- Cross member under the front edge of a slatted chair seat. It ties the two side rails, keeps them from rolling and backs the front slat.
- Datum: the seat's centre line, midway along the front slat's centreline.
- Side rails: inner faces 136 mm either side of the datum. Each is 27 mm wide and 22 mm high, with its top level with the slat's underside, and ends 20.5 mm ahead of the datum.
- Front slat: 41 mm wide, resting on top, with 4 mm screws at the datum and 147 mm either side. They reach 18 mm below the slat.
- Keep clear: 16 mm washers on the side rails' inner faces, centred 53.5 mm behind the datum.
- Load: 1,300 N down, at worst at mid-span.
- The seat sees heated rooms and damp stores.
- One per chair, 20,000 a year.

At worst the rail carries the whole load at mid-span without help from the slat. A maple section of 41 × 22 mm, less the screw pilot, gives 1,300 × 272 / 4 / 3,080 mm³ = 29 MPa. That is well below the strength of maple, and the section matches the slat's width and the side rails' height.

Each end has a tenon 27 mm wide, 11 mm thick and 22 mm long. It is set 7 mm back from the rail's centre, which leaves 14 mm between it and the side rail's open end, so the mortise there stays closed. The shoulders, 272 mm apart, set the seat's width.

The outer slat screws fall halfway along the tenons. Their 2.8 mm pilots, 19 mm deep, run right through, so the screws pin the joints without extra hardware.

The rail is a moulded strip cut to length. The tenons are cut with the strip lying flat, and the pilots are drilled in a jig.

The part in FreeCAD (millimetres):

```python
"""Front rail."""

import FreeCAD as App
import Part
from FreeCAD import Vector

SEAT_REAR, SEAT_FRONT = -274, 74
SWEEP_FROM = -124
SEAT_EDGE_R = 1.5
SLATS, SLAT_PITCH, SLAT_GAP, SLAT_T = 8, 45, 0.6, 9
RAIL_T, CROSS_RAIL_W = 22, 41
RAIL_INSIDE = 136
SCREW_Y_REAR, SCREW_Y_FRONT = 160, 147
SINK_DEPTH = 2  # of the screw heads
FRONT_TENON = (27, 22)
TENON_T = 11
END_PLAY = 1
SCREW_PILOT = 2.8
SLAT_SCREW_L = 25
SEAMS = [SEAT_FRONT - CROSS_RAIL_W - k * SLAT_PITCH for k in reversed(range(SLATS - 1))]
SLAT_SPANS = list(zip([SEAT_REAR, *SEAMS], [*(x - SLAT_GAP for x in SEAMS), SEAT_FRONT]))
SLAT_X = [(rear + front) / 2 for rear, front in SLAT_SPANS]
SCREW_Y = [SCREW_Y_REAR if x < SWEEP_FROM else SCREW_Y_FRONT for x in SLAT_X]
SLAT_SCREWS = [(-y, y) for y in SCREW_Y[:-1]] + [(-SCREW_Y_FRONT, 0, SCREW_Y_FRONT)]
FRONT_RAIL_SCREWS = [(0, y) for y in SLAT_SCREWS[7]]
TENON_SETBACK = (CROSS_RAIL_W - FRONT_TENON[0]) / 2  # keeps the front mortise closed at the side rail's end
RAIL_PILOT_DEPTH = SLAT_SCREW_L + SINK_DEPTH - SLAT_T + END_PLAY
tenon = FRONT_TENON
screws = FRONT_RAIL_SCREWS
setback = TENON_SETBACK

width, length = tenon
tenons = Part.makeBox(
    width,
    2 * (RAIL_INSIDE + length),
    TENON_T,
    Vector(-setback - width / 2, -(RAIL_INSIDE + length), -TENON_T / 2),
)
rail = Part.makeBox(
    CROSS_RAIL_W,
    2 * RAIL_INSIDE,
    RAIL_T,
    Vector(-CROSS_RAIL_W / 2, -RAIL_INSIDE, -RAIL_T / 2),
)
long_edges = [e for e in rail.Edges if abs(e.tangentAt(e.FirstParameter).y) > 0.99]
rail = rail.makeFillet(SEAT_EDGE_R, long_edges).fuse(tenons).removeSplitter()
pilots = [
    Part.makeCylinder(SCREW_PILOT / 2, RAIL_PILOT_DEPTH, Vector(x, y, RAIL_T / 2), Vector(0, 0, -1))
    for x, y in screws
]

result = rail.cut(pilots)
Part.show(result)
```
